The press table is two upright plates, one in front of the posts and one behind. Design the piece that joins them near each end; there are two per table, 3,000 a year.

The plates must be 134 mm apart, to slide over posts that measure 132 mm front to back. Datum is the table's pin hole, 40 mm outside the post's inner edge. Your part lies on the pin's level, inside the opening, 2 mm from that edge when the table is level. The plates reach 78 mm below this level and 99 mm above.

One person resets the 24 kg table an end at a time. One end stays on its pin while the other, 620 mm away, is raised 92 mm to rest on a pin pushed in beneath it. Your part must not jam against the post during this, so allow for 8.5 degrees with some margin. The pressing force goes from the plates straight into the pins. Keep the weight low.

The table has to tilt about a pin while this piece sits only 2 mm from the post, so its shape decides whether the table can be reset.

A round piece, 42.4 mm across, has its centre 63.2 mm from the pin. It touches the post when 63.2 × cos(tilt) falls to 61.2 mm, at 14 degrees. A square one of the same width would catch with its corner at about 5 degrees, short of the 8.5 needed.

It carries no pressing force, so S235 tube with a 4 mm wall is enough. It weighs 0.5 kg, where a solid bar would weigh 1.5 kg, and the user lifts the difference each time.

The tube is sawn square to 134 mm, which sets the gap between the plates and gives them 1 mm of play on each side of the posts. Each end is welded to its plate, but only round the half that faces away from the post. On the post's side a 3 mm bead would stand in the 2 mm gap, which shrinks to 1.3 mm at 8.5 degrees, and the table would jam. The 4 mm wall gives the seam something to hold. The whole table is then powder-coated.

The model, in FreeCAD:

```python
"""Spacer of the press table, or bed. Its axis is z, with one plate's inner face at z = 0; the pin hole's axis runs parallel, 63.2 mm away."""

import FreeCAD as App
import Part
from FreeCAD import Vector

BED_GAP = 134
SPACER_D, SPACER_WALL = 42.4, 4  # round, so that the bed tilts and can be moved one end at a time


def rod(d, z0, z1):
    return Part.makeCylinder(d / 2, z1 - z0, Vector(0, 0, z0))


outside = SPACER_D
bore = SPACER_D - 2 * SPACER_WALL
height = BED_GAP

result = rod(outside, 0, height).cut(rod(bore, -1, height + 1))
Part.show(result)
```
